The motor shaft of a robot's wrist joint is next. It turns at 3,000 rpm with up to 0.5 N m, and a slowly turning 8 mm wire tube passes through its middle without touching.

From the front end, in mm:

- 0 to 6: wave generator of the gear, 13 bore, driven by a flat 5.9 from the axis; it must run true within 0.02.
- 7.5 to 10.5: lip seal for a 14 shaft.
- 13.5 to 18.5: ball bearing, 15 bore, pushed on from the front.
- 22.5 to 38.5: magnet ring, 17 bore, bonded, from the rear.
- 48.5 to 53.5: second 15 bearing, from the rear.
- 53.5 to 67: brake hub, 14 bore, with two set screws at 65.4, 90° apart.

The bearings' inner rings may be backed up to 17.9 diameter. Make 300 a year.

Everything slides on from one end or the other, so the shaft is thickest in between and steps down both ways. A 19 mm collar stops the magnets. In front of it a 17 mm shoulder backs the first bearing, below the 17.9 limit.

The bore is 10 mm, which leaves 1 mm round the wire tube. The wall is 1.5 mm at the wave generator and 0.9 behind its flat. Torque hardly matters: 500 x 6.5 / 1,830 = 1.8 MPa in the round section. Wear and true running do.

So it is turned from 42CrMo4 and hardened for the seal lip. Wave generator seat, seal track, both bearing journals and brake seat are then ground in one holding, which keeps them on one axis. The journals are 15.01, a light press for rings that turn with the shaft. The magnet seat is 16.96 and leaves 0.04 for adhesive. A second flat, from 63 to the rear end, takes one of the brake hub's set screws.

The model, in CadQuery:

```python
"""Small rotor shaft. Z runs along its axis from front to rear, and its front end is at Z = -36.5."""

import cadquery as cq

FIT = 0.02
BOND = 0.04
PRESS = 0.01
WAVE_SPRING_H = 2
FLAT_DEPTH = 0.6
WHEEL_T = 2
WHEEL_LIFT = 0.5
LINING_T = 1

# Size 17 short-cup strain wave unit, centred by its rim
gear_pilot_l, gear_seat, wave_w, wave_hub = 0, -30, 6, 0
shaft, shaft_bore, bearing_w, seal_w = 15, 10, 5, 3  # 6802 bearings
stator_z, rotor_seat = -13, 17
deck = 23

gear_end = gear_seat + gear_pilot_l
wave_z = gear_end - 0.5 - wave_w
wave_end = wave_z + wave_w + wave_hub
web = gear_end + 1
lip_z = web + seal_w
spring_z = lip_z + 1
bearing_z = spring_z + WAVE_SPRING_H
sleeve_z = deck - 6
rear_z = sleeve_z - bearing_w
wheel_z = deck + WHEEL_LIFT
collar_z = wheel_z + WHEEL_T + LINING_T
shaft_end = collar_z + 4
journal, track, wave_seat = shaft + PRESS, shaft - 1, shaft - 2


def shaft_steps():
    """Diameter, start and end of each step of the hollow rotor shaft"""
    ends = [wave_z, wave_end, bearing_z - 0.5, bearing_z + bearing_w, stator_z - 2.5, stator_z - 1, rear_z, sleeve_z - 0.3, shaft_end]
    return list(zip([wave_seat + PRESS, track, journal, rotor_seat, rotor_seat + 2, rotor_seat - BOND, journal, track - FIT], ends, ends[1:]))


def shaft_flats():
    """Distance from the axis, shoulder and free end of the flats that drive the wave generator and the brake hub."""
    return [(wave_seat / 2 - FLAT_DEPTH, wave_end, wave_z), (track / 2 - FLAT_DEPTH, collar_z, shaft_end)]


def shaft_section():
    corners = []
    for k, (d, z0, z1) in enumerate(shaft_steps()):
        r = d / 2
        if k < 3:
            c = (0.3, 0.2, 0.3)[k]
            corners += [(r - c, z0), (r, z0 + c)]
        else:
            corners.append((r, z0))
        if k > 4:
            corners += [(r, z1 - 0.3), (r - 0.3, z1)]
        else:
            corners.append((r, z1))
    return [*corners, (shaft_bore / 2, shaft_end), (shaft_bore / 2, wave_z)]


result = cq.Workplane("XZ").polyline(shaft_section()).close().revolve(360, (0, 0, 0), (0, 1, 0))
for x, z0, z1 in shaft_flats():
    flat = cq.Workplane("XY", origin=(x, 0, (z0 + z1) / 2)).box(2, shaft, abs(z1 - z0), centered=(False, True, True))
    result = result.cut(flat)
```
